A joint motor's load bolts to this piece with four M2 screws, entering 2 mm at 45, 135, 225 and 315° on an 8 mm circle, and a 3 mm wire bundle passes along its axis; it carries 0.06 N m, turns at 800 rpm, and 20,000 are needed yearly. Up from the load's face, a drum (Ø22, bore 20.4) stands at 0.8, fourteen evenly spaced magnets, 3.4 wide with inner faces at radius 9.4, start at 3.1 with one at 0°, two bearings (bore 5, inner ring Ø6) fill 4.1 to 6.6 and 10.2 to 12.7 with a 0.2 shim under the first, and a collar of bore 5 reaches 13.5, then a ring magnet, bore 5 ±0.05, to 16.5. The fixed end turns hang to 2.45 between radius 5.8 and 8.5, and the stator and its tube start at 3.3 (coating 3.2) between radius 4 and 9.2.

Shaft, drum and load must run true together, so plate and shaft are one piece of 6061-T6. Shaft, shoulder and spigot are turned in one chucking; the well and notches are milled, the threads are tapped, and the piece is anodised.

The plate is 1.4 mm thick under the end turns and clears them by about 1 mm. The hub rises to 3.0 mm round the screws, 0.3 below the fixed tube. Its threads are tapped 2.6 deep with full thread to 2 mm, and a longer screw jams in the narrower core hole.

The 20.36 mm spigot leaves 0.04 for the drum's adhesive. Fourteen notches in its rim, 3.5 wide and 0.8 deep, space the magnets.

The shaft is 4.98 mm with a 3.5 bore. Between the bearings it drops to 4.8, and a groove in the lower journal holds adhesive. The top narrows to 4.9, so even the smallest ring magnet has play.

CAD program (CadQuery, mm):

```python
"""Rotor cap. Output plate and hollow shaft in one; the origin is the middle of the output face."""

from math import cos, radians, sin
import cadquery as cq

MOTOR_D = 22
MOTOR_H = 16.5
FACE_Z = 13  # mounting face of the base, over the output face
EDGE = 0.15  # broken edges
LEAD_IN = 0.3
BOND_PLAY = 0.02  # on the diameter of a bonded seat
THREAD_D = 2
THREAD_PITCH = 0.4
THREAD_MOUTH_D = 2.4
THREAD_L = 2  # full thread, as far as a screw may enter
TAP_L = THREAD_L + 1.5 * THREAD_PITCH  # with the lead of the bottoming tap
CORE_D = THREAD_D - THREAD_PITCH
CORE_L = 3.5  # drilled through flange and hub
THREAD_BOSS_H = 3  # metal under each mounting face at the threads
BEARING_BORE = 5
BEARING_W = 2.5
INNER_RING_D = 6
SHEETS = 16  # with the end sheet
SHEET_T = 0.35
STACK_H = SHEETS * SHEET_T
STACK_Z = 3.3
STATOR_D = 18.4
UPPER_SEAT = 2.8
POLES = 14
AIR_GAP = 0.2
MAGNET_W = 3.4
MAGNET_T = 0.8
MAGNET_L = 6
MAGNET_R = STATOR_D / 2 + AIR_GAP
MAGNET_Z = STACK_Z + (STACK_H - MAGNET_L) / 2  # centred on the stack
DRUM_BORE = 2 * (MAGNET_R + MAGNET_T)
LIP_H = 0.8
SPIGOT_PLAY = 0.04  # bond gap, which also takes the aluminium's growth when hot
SPIGOT_D = DRUM_BORE - SPIGOT_PLAY
PLATE_T = 1.4  # 1 under the end turns at their highest build
RIM_BORE = 18.9
RIM_H = 3.9  # the shim's shoulder is as high
NOTCH_W = MAGNET_W + 0.1  # spaces the magnets and takes their torque
OUTPUT_CIRCLE = 8  # in the hub, inside the winding
OUTPUT_HOLES = 4
HUB_FOOT_D = 10.9  # round the threads
HUB_FOOT_H = TAP_L + 0.1
HUB_D = 10.3  # round the ends of their holes
SHOULDER_D = INNER_RING_D
SHAFT_D = BEARING_BORE - BOND_PLAY
RELIEF_D = 4.8  # between the journals, and in the lower journal's glue groove
RELIEF_RAMP = 0.3
GLUE_GROOVE_W = 1
SHAFT_BORE = 3.5
SHAFT_H = 16.3
MOUTH_D = 3.8  # counterbore in the shaft's end
MOUTH_H = 0.4
SHIM_T = 0.2
LOWER_BEARING_Z = RIM_H + SHIM_T
UPPER_BEARING_Z = FACE_Z - UPPER_SEAT
GLUE_GROOVE_Z = LOWER_BEARING_Z + (BEARING_W - GLUE_GROOVE_W) / 2
RELIEFS = ((GLUE_GROOVE_Z, GLUE_GROOVE_Z + GLUE_GROOVE_W), (LOWER_BEARING_Z + BEARING_W, UPPER_BEARING_Z))
ENCODER_BORE = 5
ENCODER_H = 3
ENCODER_Z = MOTOR_H - ENCODER_H
ENCODER_SEAT_D = ENCODER_BORE - 0.1  # leaves the sintered ring 0.05 to 0.15 of play
FINE_EDGE = 0.1


def polar(r, angle):
    return r * cos(radians(angle)), r * sin(radians(angle))


OUTPUT_PLACES = [polar(OUTPUT_CIRCLE / 2, 45 + k * 360 / OUTPUT_HOLES) for k in range(OUTPUT_HOLES)]


def blind_thread():
    """The room of one M2 hole, from its mouth at the origin upward."""
    mouth, thread, core = THREAD_MOUTH_D / 2, THREAD_D / 2, CORE_D / 2
    return (
        cq.Workplane("XZ")
        .polyline([(0, 0), (0, CORE_L), (core, CORE_L), (core, TAP_L), (thread, TAP_L), (thread, mouth - thread),
                   (mouth, 0)])
        .close()
        .revolve(360, (0, 0), (0, 1))
    )


def relief_outline(low, high):
    """Radius and height of the corners of a relief in the shaft, from below."""
    return [(SHAFT_D / 2, low), (RELIEF_D / 2, low + RELIEF_RAMP), (RELIEF_D / 2, high - RELIEF_RAMP), (SHAFT_D / 2, high)]


def magnet_notch():
    """The room of the notch that lies along +x, with a lead-in on each flank."""
    flank = [(NOTCH_W / 2, MAGNET_Z), (NOTCH_W / 2, RIM_H - EDGE), (NOTCH_W / 2 + EDGE, RIM_H)]
    return (
        cq.Workplane("YZ")
        .workplane(offset=STATOR_D / 2)
        .polyline(flank + [(-y, z) for y, z in flank[::-1]])
        .close()
        .extrude((MOTOR_D - STATOR_D) / 2)
    )


lip, spigot, shaft, seat, bore, mouth = (d / 2 for d in (MOTOR_D, SPIGOT_D, SHAFT_D, ENCODER_SEAT_D, SHAFT_BORE, MOUTH_D))
cap = (
    cq.Workplane("XZ")
    .polyline([
        (bore + LEAD_IN, 0), (lip - LEAD_IN, 0), (lip, LEAD_IN), (lip, LIP_H - EDGE), (lip - EDGE, LIP_H),
        (spigot, LIP_H), (spigot, RIM_H - LEAD_IN), (spigot - LEAD_IN, RIM_H), (shaft, RIM_H),
        *relief_outline(*RELIEFS[0]), *relief_outline(*RELIEFS[1]), (shaft, ENCODER_Z), (seat, ENCODER_Z + FINE_EDGE),
        (seat, SHAFT_H - LEAD_IN), (seat - EDGE, SHAFT_H), (mouth, SHAFT_H), (mouth, SHAFT_H - MOUTH_H),
        (bore, SHAFT_H - MOUTH_H), (bore, LEAD_IN),
    ])
    .close()
    .revolve(360, (0, 0), (0, 1))
)
# Well for the end turns, inside the rim, which steps up to the hub and the shim's shoulder
for d, floor in ((SHOULDER_D, THREAD_BOSS_H), (HUB_D, HUB_FOOT_H), (HUB_FOOT_D, PLATE_T)):
    cap = cap.cut(
        cq.Workplane("XY").workplane(offset=floor).circle(RIM_BORE / 2).circle(d / 2).extrude(RIM_H - floor)
    )
# Notches in which the magnets stand
notch = magnet_notch()
for k in range(POLES):
    cap = cap.cut(notch.rotate((0, 0, 0), (0, 0, 1), k * 360 / POLES))
# Threads for the load
thread_room = blind_thread()
for x, y in OUTPUT_PLACES:
    cap = cap.cut(thread_room.translate((x, y, 0)))

result = cap
```
